A driverless truck charges by driving up to a dock whose sprung brushes slide onto two copper bars on its side. Design the insulating block that carries the bars. Volume is 300 a year, at 48 V and 100 A.

Origin at the block's middle, on the flat side panel. The bars are 224 x 35 x 8, lie lengthwise with centres 41 above and below, and have their outer faces 22.3 from the panel. Behind each bar's middle a 16 mm copper post passes through to a 24 mm flange against the block's back, inside a 50 mm hole in the panel, and a screw clamps bar and post together. The truck's frame has M8 threads on the midline, 90 each side.

Brushes may arrive from any side. The free panel reaches 170 forward and 98 down. No live joint may rely on plastic for its clamping force.

The block must insulate, guide the brushes and hold odd-shaped pockets, and 300 a year won't repay a mould this size. I print it in PA12 powder.

The base is 316 x 180 and the face 236 x 134, 22 mm up. The slopes between them start 4 mm off the panel and lift a brush from any side: about 24° along the truck and 38° up and down. Pockets 7.7 deep leave the bars 0.3 proud, so brushes run on copper and not on the rim.

The post holes are 17 mm. Copper bears on copper through them, and creeping nylon can't loosen the joint. A groove 22 wide and 8 deep between the bars gives the two mounting screws a low seat between the brushes' tracks. It's no longer than the bars, so the surface path between poles is still 47 mm round its ends, and 47 mm of plastic across a screw's 16 mm washer. Either is ample at 48 V.

The screws set the groove's depth. An M8 hex head on its washer is 6.9 high. In a groove 6 deep it would stand 0.6 above the copper, where a brush from above or below can catch on it. At 8 deep the heads lie 1.1 below the face.

Four hollows in the back, 10 deep, save powder. They leave 4.3 mm under the bars and solid material around posts and screws.

The model, in CadQuery:

```python
"""Contact block. Ramps on all four sides lead the charger's brushes onto the bars."""

import cadquery as cq

SIDES = (-1, 1)  # either side of the middle
CLEAR = {3: 3.4, 4: 4.5, 5: 5.5, 6: 6.6, 8: 9, 10: 11, 12: 13.5, 16: 17.5, 20: 22}
CONTACT_BLOCK = (316, 180)
CONTACT_FACE = (236, 134)
CONTACT_H = 22
CONTACT_BAR = (224, 35)
CONTACT_PITCH = 82
CONTACT_SINK = 7.7
CONTACT_SCREW_X, CONTACT_WEB, CONTACT_GROOVE = 90, 14, 22
CONTACT_POST_D = 16


def level(z):
    """Workplane (x, y) at height z; it looks up."""
    return cq.Workplane("XY", origin=(0, 0, z))


block = (
    level(0)
    .rect(*CONTACT_BLOCK)
    .workplane(offset=4)
    .rect(*CONTACT_BLOCK)
    .workplane(offset=CONTACT_H - 4)
    .rect(*CONTACT_FACE)
    .loft(ruled=True)
)

studs = [(0, s * CONTACT_PITCH / 2) for s in SIDES]
screws = [(s * CONTACT_SCREW_X, 0) for s in SIDES]

bars = (
    level(CONTACT_H)
    .pushPoints(studs)
    .rect(CONTACT_BAR[0] + 0.8, CONTACT_BAR[1] + 0.8)
    .extrude(-CONTACT_SINK)
)
hollow = (  # hollow from behind
    level(0)
    .rarray(130, CONTACT_PITCH, 2, 2)
    .rect(100, 54)
    .extrude(10)
    .edges("|Z")
    .fillet(6)
)
block = block.cut(bars).cut(hollow)

block = (
    block.copyWorkplane(level(CONTACT_H))
    .pushPoints(screws)
    .hole(CLEAR[8])
    .copyWorkplane(level(CONTACT_H))
    .pushPoints(studs)
    .hole(CONTACT_POST_D + 1)
)

groove = (  # the groove seats the mounting screws
    level(CONTACT_WEB)
    .rect(CONTACT_BAR[0], CONTACT_GROOVE)
    .extrude(CONTACT_H)
    .edges("|Z")
    .fillet(3)
)

result = block.cut(groove)
```
